To keep a generator set below 80 dB(A) at 7 m, the inside of its rear wall on the control side needs a sound absorber, 150 a year. The wall is a 2 mm sheet tray, 760 mm long and 1,940 mm high, with screws in its edge flanges that must stay in reach. Measured from the rear lower corner of its outside face, a door frame occupies 124 to 716 mm along and 324 to 1,686 mm up and stands 52 mm deep, and the nuts of the door's hinges sit 111 mm along; cooling air at up to 40 °C passes by.

The absorber should cover what the door leaves of the wall, in one piece. It is a slab of foam, 690 × 1,870 mm, sawn to size, with one large notch routed out for the door frame, and it is glued to the sheet.

It is 50 mm thick, so with the 2 mm sheet it ends level with the frame. All round it stays 35 mm inside the wall's edges, which leaves the screws in the flanges free.

The notch starts 95 mm along, which clears the hinge nuts, and runs from 320 to 1,690 mm up, 4 mm clear of the frame. It is open toward the front: between the frame and the slab's front edge only 9 mm of foam would be left, too thin a strip to handle or glue. What remains is a C with a 60 mm wide back and bands of 285 mm below and 215 mm above. The notch's inner corners have a 10 mm radius, which a router cutter leaves by itself.

The part in CadQuery (millimetres):

```python
"""Far rear lining."""

import cadquery as cq

WALL_H = 1940
SHEET = 2
LINING_T, LINING_EDGE, LINING_CORNER = 50, 35, 10
REAR_W = 760
CONTROL_X = 130
CONTROL_H = 1350
CONTROL_MID = 1005

CONTROL_NOTCH = (2 * (REAR_W - CONTROL_X + LINING_EDGE), CONTROL_H + 20)

lining = (
    cq.Workplane("XZ", origin=(0, -SHEET, 0))
    .center(REAR_W / 2, WALL_H / 2)
    .rect(REAR_W - 2 * LINING_EDGE, WALL_H - 2 * LINING_EDGE)
    .extrude(LINING_T)
)

notch = (
    cq.Workplane("XZ")
    .center(REAR_W, CONTROL_MID)
    .rect(*CONTROL_NOTCH)
    .extrude(SHEET + LINING_T)
    .edges("|Y")
    .fillet(LINING_CORNER)
)

result = lining.cut(notch)
```
